A carton gripper has a flat vacuum chamber, 6 mm high, 352 mm wide and 1,008 mm long, between a floor and a roof of 4 mm aluminium 5052, and the two must be tied together along lines 90 mm apart. Vacuum presses them together with 60 kPa, and a blow-off fault can push them apart with 46 kPa; the roof has ten slots of 10 by 40 mm above each line, at 100 mm pitch and centred on the chamber's length, while air holes in the floor lie 45 mm to each side of a line. Air must pass freely from lane to lane at both ends, and with three ties to a gripper the yearly need is 1,500.

The tie has to work in both directions, so loose spacers will not do. I use a flat strip of the same 5052 alloy, welded to the floor and, through the slots, to the roof.

Cut from 6 mm sheet, it sets the chamber's height by its own thickness and needs no machining. At 20 mm wide it lies 5 mm past each side of a slot, so the weld has a floor to fill against, and it stays 35 mm from the air holes. Vacuum loads it with 0.06 × 90 = 5.4 N per mm of length, almost nothing. Blow-off pulls each slot weld with 0.046 × 90 × 100 = 414 N.

The length is 968 mm. That carries it beyond the last slots and leaves 20 mm free at both ends for air to cross. Its edges are hidden inside the chamber, so they stay as cut.

The model, in build123d:

```python
"""Box rib."""

import math
from collections import namedtuple
from build123d import *

STOCK = 3
LEAD = 0.8
FINGER_D = 12  # smaller holes in sheet take a screw or a clinched nut, and keep their square edge
NOSE_ANGLE = 30
PITCH = {3: 0.5, 4: 0.7, 5: 0.8, 6: 1, 8: 1.25, 10: 1.5, 12: 1.75, 16: 2, 20: 2.5}
TAP_DRILL = {3: 2.5, 4: 3.3, 5: 4.2, 6: 5, 8: 6.8, 10: 8.5, 12: 10.2, 16: 14, 20: 17.5}
BOX_L = 1140
Boss = namedtuple("Boss", "x y r")


def level(x=0, y=0, z=0, way=1):
    """A face that looks up or down."""
    return Plane((x, y, z), x_dir=(1, 0, 0), z_dir=(0, 0, way))


def spots(face, points):
    return [Plane(face.from_local_coords((x, y, 0)), x_dir=face.x_dir, z_dir=face.z_dir) for x, y in points]


def corners(w, h, r=0, x=0, y=0):
    return [(x - w / 2, y - h / 2, r), (x + w / 2, y - h / 2, r), (x + w / 2, y + h / 2, r), (x - w / 2, y + h / 2, r)]


def grid(w, h):
    return [(x, y) for x, y, _ in corners(w, h)]


def outline(points):
    """A sketch of lines and tangent arcs, counter-clockwise: corners (x, y, fillet), and bosses that it wraps."""
    centres = [Vector(p[0], p[1]) for p in points]
    radii = [p.r if isinstance(p, Boss) else 0 for p in points]
    runs = []
    for k in range(len(points)):
        span = centres[k] - centres[k - 1]
        way = span.normalized().rotate(Axis.Z, -math.degrees(math.asin((radii[k] - radii[k - 1]) / span.length)))
        out = Vector(way.Y, -way.X)
        runs.append((centres[k - 1] + out * radii[k - 1], centres[k] + out * radii[k], way))
    turns = []
    for point, (_, a, into), (b, _, onward) in zip(points, runs, runs[1:] + runs[:1]):
        if not isinstance(point, Boss) and len(point) > 2:
            back = point[2] * math.tan(math.radians(into.get_angle(onward)) / 2)
            a, b = a - into * back, b + onward * back
        turns.append((a, into, b))
    edges = []
    for (_, _, start), (a, into, b) in zip(turns[-1:] + turns, turns):
        if (a - start).length > 1e-6:
            edges.append(Edge.make_line(start, a))
        if (b - a).length > 1e-6:
            edges.append(Edge.make_tangent_arc(a, into, b))
    return Face(Wire(edges))


def disc(r, x=0, y=0):
    return Face(Wire.make_circle(r, level(x, y)))


def upright(sketch, z0, z1):
    """A plan view, extruded along Z."""
    return Solid.extrude(level(z=z0) * sketch, (0, 0, z1 - z0))


def revolved(points):
    """A body of revolution about Z from its half section (diameter, z)."""
    return Solid.revolve(Face(Wire.make_polygon([(d / 2, 0, z) for d, z in points])), 360, Axis.Z)


def tube(outer, inner, z0, z1):
    return revolved([(inner, z0), (outer, z0), (outer, z1), (inner, z1)])


def drill_point(d):
    return d / 2 / math.tan(math.radians(59))


def pilot_hole(cut):
    """Diameter and depth of the drill that goes before a tap or a reamer."""
    if cut.kind == "tap":
        return TAP_DRILL[cut.d] if cut.pitch == PITCH[cut.d] else cut.d - cut.pitch, cut.depth + 3 * cut.pitch
    return (cut.d - 0.2, cut.depth + 2) if cut.kind == "ream" else (cut.d, cut.depth)


def machine(cuts):
    """Takes the machined features out of the part being built."""
    tools = []
    for cut in cuts:
        d, depth, above = cut.d, cut.depth, STOCK + 1
        if cut.kind == "face":
            tool = tube(d, cut.inner, 0, depth)
        elif cut.kind == "nose":
            tool = revolved([(d, -depth), (d + 1, -depth), (d + 1, 0), (d - 2 * depth * math.tan(math.radians(NOSE_ANGLE)), 0)])
        elif cut.kind == "rim":
            tool = revolved([(d + depth, -1.5 * depth), (d + depth, depth), (d - 4 * depth, depth)])
        elif cut.kind == "mouth":
            tool = revolved([(0, -2 * depth), (d - 2 * depth, -2 * depth), (d + 2 * depth, 0), (0, 0)])
        elif cut.kind == "bore":
            tool = revolved([(0, -depth), (d, -depth), (d, -LEAD), (d + 2 * LEAD, 0), (0, 0)])
        elif cut.kind == "sink":
            tool = tube(d, 0, -depth, above)
        else:
            core, floor = pilot_hole(cut)
            step = [(core, -depth), (d, -depth)] if core < d else []
            tool = revolved([(0, -floor - drill_point(core)), (core, -floor), *step, (d, above), (0, above)])
        tools.append(cut.at * tool)
    add(tools, mode=Mode.SUBTRACT)


Sheet = namedtuple("Sheet", "t base flanges openings cuts edge", defaults=((), (), (), 0))
Panel = namedtuple("Panel", "root face angle start end flare_start flare_end length")


def panels(sheet, flange):
    """The legs of one flange: where each bend starts, and the underside of the flat beyond it (X along the bend, Y away from it)."""
    (p, q), legs = (Vector(point) for point in flange[:2]), flange[2]
    root, start, end = Plane(q, x_dir=p - q, z_dir=(0, 0, 1)), 0, (q - p).length
    for angle, length, *flare in legs:
        at_p, at_q = flare or (0, 0)
        hinge = root.origin + root.z_dir * (2 * sheet.t if angle > 0 else -sheet.t)
        turn = Axis((0, 0, 0), root.x_dir)
        face = Plane(hinge + (root.origin - hinge).rotate(turn, angle), x_dir=root.x_dir, z_dir=root.z_dir.rotate(turn, angle))
        yield Panel(root, face, angle, start, end, start - at_q, end + at_p, length)
        root, start, end = spots(face, [(0, length)])[0], start - at_q, end + at_p


def deburred(sheet, blank, edges):
    return blank.chamfer(sheet.edge, None, edges) if sheet.edge else blank


def flat_of(sheet, points, bends=()):
    """A flat of the sheet, with its cut edges broken on both faces; bends: the Y at which it runs on uncut."""
    flat = upright(outline(points), 0, sheet.t)
    return deburred(sheet, flat, [edge for edge in flat.faces().filter_by(Plane.XY).edges() if all(abs(edge.center().Y - y) > 0.01 for y in bends)])


BOX_END_Y = BOX_L / 2 - 12
PLENUM_H = 6
HEADER_Y = -450
BOX_RIB = Sheet(PLENUM_H, grid(20, BOX_END_Y - HEADER_Y - 40))
sheet = BOX_RIB

t = sheet.t
with BuildPart() as piece:
    add(flat_of(sheet, sheet.base))
    for legs in (list(panels(sheet, flange)) for flange in sheet.flanges):
        if sheet.edge:  # the base keeps its full thickness at a flange's root
            add(legs[0].root * flat_of(sheet, [(0, -t), (legs[0].end, -t), (legs[0].end, 0), (0, 0)], (-t, 0)))
        for leg in legs:
            edge = Face(Wire.make_polygon([(leg.start, 0, 0), (leg.end, 0, 0), (leg.end, 0, t), (leg.start, 0, t)]))
            bend = Solid.revolve(edge, abs(leg.angle), Axis((0, 0, 2 * t), (1, 0, 0)) if leg.angle > 0 else Axis((0, 0, -t), (-1, 0, 0)))
            flat = flat_of(sheet, [(leg.start, 0), (leg.end, 0), (leg.flare_end, leg.length), (leg.flare_start, leg.length)], (0,) if leg is legs[-1] else (0, leg.length))
            add([leg.root * deburred(sheet, bend, bend.edges().filter_by(GeomType.CIRCLE)), leg.face * flat])
    if sheet.openings:
        add([face * upright(disc(r) if w == h == 2 * r else outline(corners(w, h, r)), -t - 0.1, t + 0.1) for face, w, h, r in sheet.openings], mode=Mode.SUBTRACT)
    mouths = [edge for face in piece.faces() for rim in face.inner_wires() if rim.length > math.pi * FINGER_D for edge in rim.edges()]
    if sheet.edge and mouths:
        chamfer(mouths, sheet.edge)
    if sheet.cuts:
        machine(sheet.cuts)

result = piece.part
```
